**Half of a sliding cover for a landing strut**

The aircraft's leg has a fixed fairing. Below it, the moving strut would be bare. Two halves close round it and travel with the wheel.

Heights are from the underside of the castor's plate, with the aircraft standing:
- Plate: 118.2 mm square, corners R40.6, 16 high. The cover is carried by it.
- The strut moves 150 up and 30 down from here.
- Fairing: lower edge at 171. Inside it is 125.4 square there, corners R44.2, and it widens upward.
- A frame closes the fairing's inside at 371.
- The fixed mast inside is 100 square, corners R12, and starts at 176.

No gap may open at full extension, and nothing may touch at full compression. The halves go on after the strut is fitted, each before the fairing's half on that side. Air and spray are the only loads. Eighty a year.

The cover has to slide between a mast and a fairing, so its wall must be thin. I use 0.8 mm 5052, laser-cut and rolled into half of a rounded square. The halves meet with a 0.6 mm slit, and each is bonded to the edge of the castor's plate.

The outside is 120 wide with R41.5 corners. That leaves 2.7 mm to the fairing all round, because both corners share the same centre. Inside, the mast's corners clear by about 1 mm.

Both ends of the travel set the length of 211. The half starts 1 mm above the plate's underside, so its top stands at 212. At full extension it drops to 182 and still overlaps the fairing by 11. At full compression it rises to 362, which is 9 short of the frame.

The part in CadQuery (millimetres):

```python
"""Strut shield. Two of them carry the leg's fairing on down to the castor, and slide up inside it as the strut gives.
z runs up from the half's lower edge, 1 above the underside of the castor's plate; CASTOR_H, CASTOR_RACE, STRUT_MOUTH and LEG_HEM are heights above the ground."""

import cadquery as cq

SKIN = 0.8
CASTOR_H = 335
STROKE = (-30, 150)
CASTOR_RACE, STRUT_MOUTH = CASTOR_H - 16, CASTOR_H + STROKE[1]
LEG_HEM = STRUT_MOUTH + 5
SHIELD_W = 120
SHIELD_R = 41.5

half = SHIELD_W / 2
height = LEG_HEM - STROKE[0] + 10 - CASTOR_RACE

inside = (
    cq.Workplane("XY", origin=(0.3, 0, 0))
    .box(half - SKIN - 0.3, SHIELD_W - 2 * SKIN, height, centered=(False, True, False))
    .edges("|Z and >X")
    .fillet(SHIELD_R - SKIN)
)
piece = (
    cq.Workplane("XY", origin=(0.3, 0, 0))
    .box(half - 0.3, SHIELD_W, height, centered=(False, True, False))
    .edges("|Z and >X")
    .fillet(SHIELD_R)
    .cut(inside)
)

result = piece
```
